Each wheel of a small robot sits on a bought gear motor, and this part fixes that motor to the floor plate. One design must serve left and right; we use 1,000 a year.

Datum: on the floor plate's top, at the inner face of the gearbox, below its two mounting screws. These are M3, one above the other, 7.25 and 24.75 mm up. The case is 13.5 mm thick, its top is at 27.25 mm and its edges are rounded to 0.8 mm. The motor's body sticks out inward; next to the gearbox it starts 19 mm behind the datum. The floor plate has M3 holes 7.5 and 14.5 mm inward, at 0, 7 and 14 mm behind the datum. Other parts begin 31.5 mm inward. The tyre pushes up with as much as 9.4 N, 21.5 mm outside the inner face, and the wheel's stall torque is 0.078 N m. It is used indoors, and press tools are out of the question.

I bend a Z from 1.2 mm DC01 steel: a foot that reaches 18.5 mm inward, a wall against the gearbox, and a 4 mm lip over its top with 0.4 mm of play. The lip also stiffens the wall's upper edge.

The tyre's push bends the wall. Beside the lower screw holes 22 − 2 × 3.4 = 15.2 mm is left, so the stress is 9.4 × 22 / (15.2 × 1.2² / 6) = 57 MPa. Stall torque adds only 78 / 17.5 = 4.5 N on each gearbox screw.

That push also tries to lift the foot at the wall. Two foot screws sit 14.5 mm inward, and a third, 7.5 mm from the gearbox, holds the heel down. The wall has two pairs of holes, 14 mm apart, so the same part turned round fits the other side.

The upper holes nearly touch the lip's bend and are drilled after bending. Each edge of the wall has a round notch. The finish is zinc plate.

CAD program (FreeCAD, mm):

```python
"""Motor clamp.

X runs outward from the gearbox's inner face, Z up from the floor plate's top.
Y = 0 is the middle of the clamp's width, 7 mm behind the brief's datum.
"""

import math
import FreeCAD as App
import Part
from FreeCAD import Vector

PITCH = 7
PANEL_T = 2.5  # floor plate
BASE_UNDER = 16.5
BASE_TOP = BASE_UNDER + PANEL_T
BEND_R, BRACKET_HOLE_D, BRACKET_CORNER_R = 1, 3.4, 2
BRACKET_W = 3 * PITCH + 1
CLAMP_T, CLAMP_LIP, CLAMP_LIP_GAP, CLAMP_NOTCH_D = 1.2, 4, 0.4, 7
CLAMP_FOOT = 18.5
CLAMP_SCREWS = [(9, -1), (9, 1), (10, 0)]  # the floor plate's column of holes, counted from the robot's middle, and rows off the clamp's middle; the third holds the heel down
TYRE_D = 70
AXLE_Z = TYRE_D / 2
GEARBOX_X = 77.5  # from the robot's middle to the inner face of the case
CASE_H = 22.5
MOUNT_HALF = 8.75
CLAMP_FOOT_HOLES = [(column * PITCH - GEARBOX_X, step * PITCH) for column, step in CLAMP_SCREWS]
CLAMP_AXLE = AXLE_Z - BASE_TOP
CLAMP_TOP = CLAMP_AXLE + CASE_H / 2 + CLAMP_LIP_GAP + CLAMP_T / 2
CLAMP_LINE = [(-CLAMP_FOOT, CLAMP_T / 2), (-CLAMP_T / 2, CLAMP_T / 2), (-CLAMP_T / 2, CLAMP_TOP), (CLAMP_LIP, CLAMP_TOP)]


def edges_at(shape, points):
    """The edges whose centres lie at the given (x, z) points."""
    return [edge for edge in shape.Edges if any(math.dist((edge.CenterOfMass.x, edge.CenterOfMass.z), point) < 0.01 for point in points)]


def folded(line, thickness):
    """A strip bent up and then outward along a middle line, with its four free corners rounded."""
    h = thickness / 2
    (x0, z0), (x1, z1), (x2, z2), (x3, z3) = line
    outline = [
        (x0, z0 - h), (x1 + h, z1 - h), (x2 + h, z2 - h), (x3, z3 - h),
        (x3, z3 + h), (x2 - h, z2 + h), (x1 - h, z1 + h), (x0, z0 + h),
    ]
    points = [Vector(x, -BRACKET_W / 2, z) for x, z in outline]
    strip = Part.Face(Part.makePolygon(points + points[:1])).extrude(Vector(0, BRACKET_W, 0))
    strip = strip.makeFillet(BEND_R, edges_at(strip, (outline[2], outline[6])))
    strip = strip.makeFillet(BEND_R + thickness, edges_at(strip, (outline[1], outline[5])))
    return strip.makeFillet(BRACKET_CORNER_R, edges_at(strip, (line[0], line[-1])))


holes = []
for side in (-1, 1):
    for end in (-1, 1):
        holes.append(Part.makeCylinder(BRACKET_HOLE_D / 2, 2 * CLAMP_T, Vector(-1.5 * CLAMP_T, side * PITCH, CLAMP_AXLE + end * MOUNT_HALF), Vector(1, 0, 0)))
    holes.append(Part.makeCylinder(CLAMP_NOTCH_D / 2, 2 * CLAMP_T, Vector(-1.5 * CLAMP_T, side * BRACKET_W / 2, CLAMP_AXLE), Vector(1, 0, 0)))
for x, y in CLAMP_FOOT_HOLES:
    holes.append(Part.makeCylinder(BRACKET_HOLE_D / 2, 3 * CLAMP_T, Vector(x, y, -CLAMP_T)))

result = folded(CLAMP_LINE, CLAMP_T).cut(holes)
Part.show(result)
```
